In a robot arm's elbow, this part joins a servo motor to a strain wave reducer and seals the grease between them. Depths run from the rear face of the reducer's flange toward the motor.

1. Reducer: spigot 64 mm, 12 deep. Eight M5 screws on an 82 mm circle must clamp this part and the reducer's 10 mm flange to the arm in one go.
2. Motor: face at 36 deep, pilot 50 by 3, flange 60 mm square, four M5 screws on a 70 mm circle.
3. The reducer's input hub, 24 mm across, turns between them on the common axis, from 11 to 30 deep.
4. O-rings of 1.5 mm cord seal both faces: inside diameters 64 and 50.
5. All this sits in a round well of 94 mm.
6. The motor's peak torque is 3.8 N m. 120 a year.

Motor and reducer must share one axis, so both centring bores belong to one turned part. It is made from 6061 bar, which is light on a moving arm, and left bare.

The body is 36 mm long and 92 mm across, 1 mm clear of the well all round. A 64 mm bore, 13 deep, takes the reducer's spigot with 1 mm left at its end. A 50 mm bore carries on to the motor's pilot and leaves the input hub free.

Each face has a step 1.2 mm deep round its bore. It squeezes the 1.5 mm cord by 20% while the faces meet metal to metal.

Eight 5.5 mm holes run the full length for the reducer's screws. They start at 22.5 degrees, the motor's threads at 45, so the screw heads miss the motor's square flange by 3.6 mm. The four M5 threads are 11 mm deep, over two diameters in aluminium, and end blind, so no grease escapes.

CAD program (build123d, mm):

```python
"""Elbow adapter.

z = 0 is the front face of the reducer's 10 mm flange, and the motor lies toward -z:
a depth d in the brief is at z = -10 - d.
"""

import math
from build123d import *

CLEAR = {3: 3.4, 4: 4.5, 5: 5.5, 6: 6.6, 8: 9, 10: 11, 12: 13.5}  # clearance holes, ISO 273 medium
HIGH = (Align.CENTER, Align.CENTER, Align.MAX)
ELBOW_GEAR = (93, 82, 72, 60, 64, 50.8)
GEAR_FLANGE = 10
GEAR_IN = 22
MOTOR_SEAT = 46
MOTOR_60 = (60, 70, 50, 14, 30, 5, 7)


def sin(a):
    return math.sin(math.radians(a))


def cos(a):
    return math.cos(math.radians(a))


def ring(d, count, first=0):
    """Points evenly spaced on a circle of diameter d."""
    return [(d / 2 * cos(first + 360 * k / count), d / 2 * sin(first + 360 * k / count)) for k in range(count)]


def aim(point, way):
    """A place whose z axis points along way; its y axis is as upright as can be."""
    way = Vector(way).normalized()
    return Plane(point, x_dir=(1, 0, 0) if abs(way.Z) > 0.99 else Vector(0, 0, 1).cross(way), z_dir=way).location


def bore(points, d, top, depth=None, way=(0, 0, 1)):
    """Round bars that stand for holes: from the height top down by depth, or far both ways."""
    with BuildPart() as bars:
        with Locations(*[aim((0, 0, 0), way) * Pos(x, y, top) for x, y in points]):
            Cylinder(d / 2, depth or 2000, align=HIGH if depth else Align.CENTER)
    return bars.part


def turned(outline):
    """A solid of revolution about z from (diameter, z) points."""
    with BuildPart() as body:
        with BuildSketch(Plane.XZ):
            Polygon(*[(d / 2, z) for d, z in outline], align=None)
        revolve(axis=Axis.Z)
    return body.part


def adapter_outline(gear):
    flange, spigot, pilot = gear[0] - 1, gear[4], MOTOR_60[2]
    return [(pilot + 4, -MOTOR_SEAT), (flange - 2, -MOTOR_SEAT), (flange, 1 - MOTOR_SEAT), (flange, -GEAR_FLANGE - 0.5), (flange - 1, -GEAR_FLANGE),
            (spigot + 4, -GEAR_FLANGE), (spigot + 4, -GEAR_FLANGE - 1.2), (spigot + 0.6, -GEAR_FLANGE - 1.2), (spigot, -GEAR_FLANGE - 1.5),  # seat of the O-ring
            (spigot, -GEAR_IN - 1), (pilot, -GEAR_IN - 1), (pilot, 1.5 - MOTOR_SEAT), (pilot + 0.6, 1.2 - MOTOR_SEAT), (pilot + 4, 1.2 - MOTOR_SEAT)]  # and of the motor's


gear = ELBOW_GEAR

with BuildPart() as body:
    add(turned(adapter_outline(gear)))
    with PolarLocations(gear[1] / 2, 8, 22.5):
        Hole(CLEAR[5] / 2)
    add(bore(ring(MOTOR_60[1], 4, 45), 5, 11 - MOTOR_SEAT, 11), mode=Mode.SUBTRACT)

result = body.part
```
